Six small studs guide a plastic wafer cassette as an operator slides it between two rails. The cassette must meet something smooth and round, never a rail's edge.

- Four studs stand on the rails. A rail is an 8 mm rod with a flat 3 mm from its axis, 7 mm long, under each stud; an M3 thread runs through the 7 mm below the flat.
- Two stand on aluminium blocks, in M3 threads with 7 mm usable.
- On the rails, the cassette's side passes 8.5 mm from the rail's axis. The stud must touch it before the rail does, and leave it at least 3 mm of freedom.
- Side load: a careless 100 N at the point of contact.
- They are fitted with a spanner after the rails are finished.
- Wiped with isopropanol; no coating that can flake.
- 1200 a year.

The rail reaches 4 mm from its axis, and the cassette passes at 8.5. A 9.5 mm ball reaches 4.75. It touches first by 0.75 mm and leaves the cassette 3.75.

The ball's centre stands 7.5 mm above the seat on a 3.5 mm neck. Under 100 N the neck bends with 495 N·mm, which is 118 MPa.

The groove under the collar, where the M3 thread runs out, is only 2.2 mm thick. Tightened, the 5 mm collar shares the load. If the stud works loose, the groove takes the load alone. Its lower end, 1.3 mm below the seat, lies 8.8 mm from the ball's centre: 880 N·mm, about 840 MPa. That would bend stainless 303, so I use 17-4PH aged to H1150. But this yields at about 725 MPa, so a loose stud can still bend. Each must be set with medium threadlocker.

The stud is a single turned piece, ball and thread together, with no joint to trap dirt. The thread is 5.5 long and stays inside the rail. Two flats, 4 mm across at the foot, take the spanner and leave the ball unmarked. On a rail the spanner is wider than the short flat and rests on the rod, 1 mm above the seat. The ball begins at 3.1 mm, so the spanner must be no more than 2 mm thick.

The model, in CadQuery:

```python
"""Ball stud."""

import math
import cadquery as cq

SIDES = (-1, 1)
PITCH = {2.5: 0.45, 3: 0.5, 4: 0.7, 5: 0.8, 6: 1, 8: 1.25, 12: 1.75}
RELIEF = {0.5: (0.8, 1.3), 0.7: (1.1, 1.3), 0.8: (1.3, 1.5), 1: (1.6, 2)}  # by pitch: under the thread's diameter, width
BALL_D = 9.5
BALL_RISE = 7.5
BALL_COLLAR_H = 1.8
BALL_STUD_L = 5.5
BALL_FLATS, BALL_FLATS_H = 4, 2.8  # for a spanner


def relief(d, shoulder, toward, pitch=None):
    """The groove in which an outside thread runs out; the thread lies above (1) or below (-1) it."""
    under, width = RELIEF[pitch or PITCH[d]]
    return (
        cq.Workplane("XY", origin=(0, 0, shoulder))
        .circle((d + 0.1) / 2)
        .circle((d - under) / 2)
        .extrude(toward * width)
    )


def spanner_flats(across, d, length):
    return (
        cq.Workplane("XY")
        .pushPoints([(side * (across + d) / 2, 0) for side in SIDES])
        .rect(d, d)
        .extrude(length)
    )


neck = 1.75
under = BALL_RISE - math.sqrt((BALL_D / 2) ** 2 - neck ** 2)
stud = (
    cq.Workplane("XZ")
    .moveTo(0, BALL_RISE + BALL_D / 2)
    .lineTo(0, -BALL_STUD_L)
    .lineTo(1.1, -BALL_STUD_L)
    .lineTo(1.5, 0.4 - BALL_STUD_L)
    .lineTo(1.5, 0)
    .lineTo(2.5, 0)
    .lineTo(2.5, BALL_COLLAR_H)
    .lineTo(neck, BALL_COLLAR_H + 0.75)
    .lineTo(neck, under)
    .threePointArc((BALL_D / 2, BALL_RISE), (0, BALL_RISE + BALL_D / 2))
    .close()
    .revolve(360, (0, 0, 0), (0, 1, 0))
    .cut(relief(3, 0, -1))
    .cut(spanner_flats(BALL_FLATS, BALL_D, BALL_FLATS_H))
)

result = stud
```
